- Hard contact face of a large vacuum cup for glass and displays. No prints, no sticking, parts up to 180 °C.
- Vacuum: 60 kPa over Ø32, so 48 N of holding force for a 12.1 N payload.
- Held by a soft rubber body, in mm from the working face:
  - lip from 0.5 deep, Ø33.4 inside, narrowing at 30° to the face;
  - waist Ø20.3 at 5.5 deep, radius 2.1, which should bear on sloping flanks from about Ø22 outward and stretches by at most a third in fitting;
  - flat stop 15.5 deep, to be reached after at least 3.5 of travel.
- Users swap it by hand, without glue.
- The cup hangs on a fast robot arm, so mass counts.
- Make 40,000 a year at low cost; the material is likely to be dear.

Heat and clean contact call for PEEK, and cost calls for moulding: a turned one would need 10 g of bar for a 4.3 g part.

The difficulty is thickness. With a plain round groove, the wall between bore and groove would be 7.7 mm thick and would sink. The rubber bears only from Ø22 outward, so the material inside that is not needed. A channel 2.3 mm wide at the groove's root goes down to a Ø9 hub. With a Ø5 bore the hub is 2 mm thick, and the front flange about 3.8 mm. The channel's walls have 2° of draft, so two side halves can open.

The face is Ø34, with a 1 mm sealing land outside Ø32 and a 0.5 mm dish inside. The 30° front cone matches the lip. The Ø25 rear flange stretches the waist by 23%. At 8.5 mm high, the insert travels 7 mm to the stop.

CAD program (build123d, mm):

```python
"""Insert 32."""

from collections import namedtuple
from math import radians, tan
from build123d import *

Insert = namedtuple("Insert", "face_d bore_d height rear_d front_angle rear_angle root_radius dish")
INSERTS = {
    6: Insert(7.5, 2.8, 3, 5.6, 28, 40, 0.7, 0.2),
    8: Insert(9, 3, 3, 6.8, 28, 34, 0.7, 0.2),
    10: Insert(12, 3.5, 3.5, 8, 25, 32, 0.7, 0.2),
    13: Insert(15, 4, 5.5, 12, 30, 54, 1.3, 0.3),
    16: Insert(18, 4, 6, 13.8, 30, 52, 1.4, 0.5),
    20: Insert(22, 8, 8.5, 16.2, 36, 63, 1.6, 0.5),
    25: Insert(27, 4, 7.5, 20, 34, 39, 1.6, 0.5),
    32: Insert(34, 5, 8.5, 25, 30, 34, 1.8, 0.5),
}
RIM = 0.5
RIM_RADIUS = 0.15
REAR_EDGE = 0.5  # thickness of the rear flange's edge
REAR_RADIUS = 0.25  # spares the rubber as the flange is pushed through the waist
BORE_CHAMFER = 0.2  # at the face
BORE_DRAFT = 0.5  # the bore has its size at the back, and widens toward the face
Channel = namedtuple("Channel", "hub_d back_z front_z")
CHANNELS = {25: Channel(8, 1.6, 3.2), 32: Channel(9, 2, 4.3)}
CHANNEL_DRAFT = 2
CHANNEL_RADIUS = 0.7  # at the hub
CHANNEL_BLENDS = (1, 3)  # into the rear and the front cone


def crossing(a, a_angle, b, b_angle):
    """Where two lines meet, each given by a point (r, z) and its angle from the r axis."""
    slope_a, slope_b = tan(radians(a_angle)), tan(radians(b_angle))
    r = (b[1] - a[1] + slope_a * a[0] - slope_b * b[0]) / (slope_a - slope_b)
    return r, a[1] + slope_a * (r - a[0])


def groove(size, back_z=0):
    """Corners of the V round an insert: on the rear flange, at the root and on the front rim."""
    s = INSERTS[size]
    rear, front = (s.rear_d / 2, back_z + REAR_EDGE), (s.face_d / 2, back_z + s.height - RIM)
    return rear, crossing(rear, -s.rear_angle, front, s.front_angle), front


def groove_root(size):
    """Corners between an insert's two cones, as (r, z, corner radius): a round root, or the channel that cores it out."""
    s = INSERTS[size]
    rear, root, front = groove(size)
    if size not in CHANNELS:
        return [(*root, s.root_radius)]
    channel = CHANNELS[size]
    back_foot, front_foot = (channel.hub_d / 2, channel.back_z), (channel.hub_d / 2, channel.front_z)
    return [
        (*crossing(rear, -s.rear_angle, back_foot, -CHANNEL_DRAFT), CHANNEL_BLENDS[0]),
        (*back_foot, CHANNEL_RADIUS),
        (*front_foot, CHANNEL_RADIUS),
        (*crossing(front, s.front_angle, front_foot, CHANNEL_DRAFT), CHANNEL_BLENDS[1]),
    ]


def insert_outline(size):
    """Half section of an insert, as (r, z, corner radius); its back lies on z = 0."""
    s = INSERTS[size]
    rear, _, front = groove(size)
    dish_z = s.height - s.dish
    return [
        (s.bore_d / 2, 0, 0),
        (s.rear_d / 2, 0, REAR_RADIUS),
        (*rear, REAR_RADIUS),
        *groove_root(size),
        (*front, 0),
        (s.face_d / 2, s.height, RIM_RADIUS),
        (size / 2, s.height, 0),  # the land outside the nominal diameter seals on the work
        (s.bore_d / 2 + dish_z * tan(radians(BORE_DRAFT)), dish_z, 0),
    ]


def half_section(outline):
    """A sketch in the plane of the axis, from corners given as (r, z, corner radius)."""
    with BuildSketch(Plane.XZ) as section:
        Polygon(*[corner[:2] for corner in outline], align=None)
        for r, z, radius in outline:
            if radius:
                fillet(section.vertices().sort_by_distance((r, z, 0))[0], radius)
    return section.sketch


size = 32

with BuildPart() as spool:
    revolve(half_section(insert_outline(size)), Axis.Z)
    bore_ends = spool.edges().filter_by(GeomType.CIRCLE).filter_by(Plane.XY).sort_by(SortBy.RADIUS)[:2]
    chamfer(bore_ends.sort_by(Axis.Z)[-1], BORE_CHAMFER)

result = spool.part
```
